This upright joins two suspension links of a small toy car to the knuckle that steers a front wheel. We need 100,000 a year.

Datum: midway between the two link pins; y points outboard, z up, x along the car.
- Link pins: 2 mm steel, along x, at z ±12. They must stay fast in this piece while the links turn. Each link's fork leaves 8 mm between its arms.
- Knuckle: 21 mm high, centred on z 0. It turns 28° one way and 21° the other, on two shoulder screws at y 12.1, one from above and one from below. Shoulders are 3.5 mm across and 3.8 mm long.
- The knuckle's inner end sweeps a radius of 8.4 mm about that axis.
- Load: 12 N upward at the wheel, 36.6 mm outboard of the link pins.
- Dry rooms, dust, no lubrication.

The shape follows from the two axes: a C, with its back at the link pins and an arm above and below the knuckle.

The arms are 3.4 mm thick and start 10.7 mm from the middle. That leaves 0.2 mm over the knuckle and 0.2 mm under each screw's head, so tight screws don't clamp the joint. If one arm takes all 12 N, the bending at its root is 12 × 10.7 = 128 N mm. On a section of 7.6 × 3.4 mm that is 9 MPa, which glass-filled nylon carries easily.

The back is 3.8 mm thick. Its outer face stays 2.3 mm clear of the knuckle's sweep.

The piece is 7.6 mm wide in the 8 mm forks. Its pin holes are 1.98 mm, a press fit, and the kingpin holes 3.7 mm, a running fit.

It is injection moulded and drawn along the link pins; two slides core the kingpin holes.

CAD program (build123d, mm):

```python
"""Caster block."""

import math
from build123d import *

SHOULDER_L = 3.8
PIVOT_BORE = 3.7
PLAY = 0.2
PRESS = 0.99
LINK = 38
DROOP = 10
LINK_GAP = 12
EYE = 6
PIN = 2
PIVOT_Y = 25
FORK_HALF = 4
OUTER_Y = PIVOT_Y + LINK * math.cos(math.radians(DROOP))
KINGPIN_Y = 74.5
KNUCKLE_HALF = 10.5
SUB = Mode.SUBTRACT


def tan(degrees):
    return math.tan(math.radians(degrees))


def YZ(x):
    return Plane.YZ.offset(x)


def rod(d, a, b, draft=0.0, mode=Mode.ADD):
    """A round boss or pin from a to b, d across at a and narrower toward b by the draft."""
    way = Vector(b) - Vector(a)
    plane = Plane(a, z_dir=way)
    add(Solid.make_cone(d / 2, d / 2 - way.length * tan(draft), way.length, plane) if draft else Solid.make_cylinder(d / 2, way.length, plane), mode=mode)


def bore(d, a, b, draft=0.0):
    rod(d, a, b, draft, SUB)


def outline(plane, points, r=0.0):
    """A closed figure of straight lines, its corners rounded by r; a point's third number rounds that corner alone."""
    plain = [point[:2] for point in points]
    face = Face(Wire.make_polygon(plain))
    face = face if face.normal_at().Z > 0 else Face(Wire.make_polygon(plain[::-1]))
    for u, v, radius in (point for point in points if len(point) == 3):
        face = face.fillet_2d(radius, face.vertices().sort_by_distance((u, v, 0))[:1])
    return plane * (face.fillet_2d(r, face.vertices()) if r else face)


PIN_SEAT = PIN * PRESS


def upright(points, web):
    """A bar between the two outer pins, with their eyes."""
    half = FORK_HALF - PLAY
    extrude(outline(YZ(0), points), web / 2, both=True, taper=1)
    for z in (-LINK_GAP, LINK_GAP):
        rod(EYE, (0, 0, z), (half, 0, z), 1)
        rod(EYE, (0, 0, z), (-half, 0, z), 1)
        bore(PIN_SEAT, (-half, 0, z), (half, 0, z))


pin, inner, outer = KINGPIN_Y - OUTER_Y, KNUCKLE_HALF + PLAY, KNUCKLE_HALF + SHOULDER_L - PLAY
with BuildPart() as block:
    upright([(-2.4, outer), (-2.4, -outer), (pin + 4, -outer), (pin + 4, -inner), (1.4, -inner), (1.4, inner), (pin + 4, inner), (pin + 4, outer)], 2 * (FORK_HALF - PLAY))
    bore(PIVOT_BORE, (0, pin, -15), (0, pin, 15))

result = block.part
```
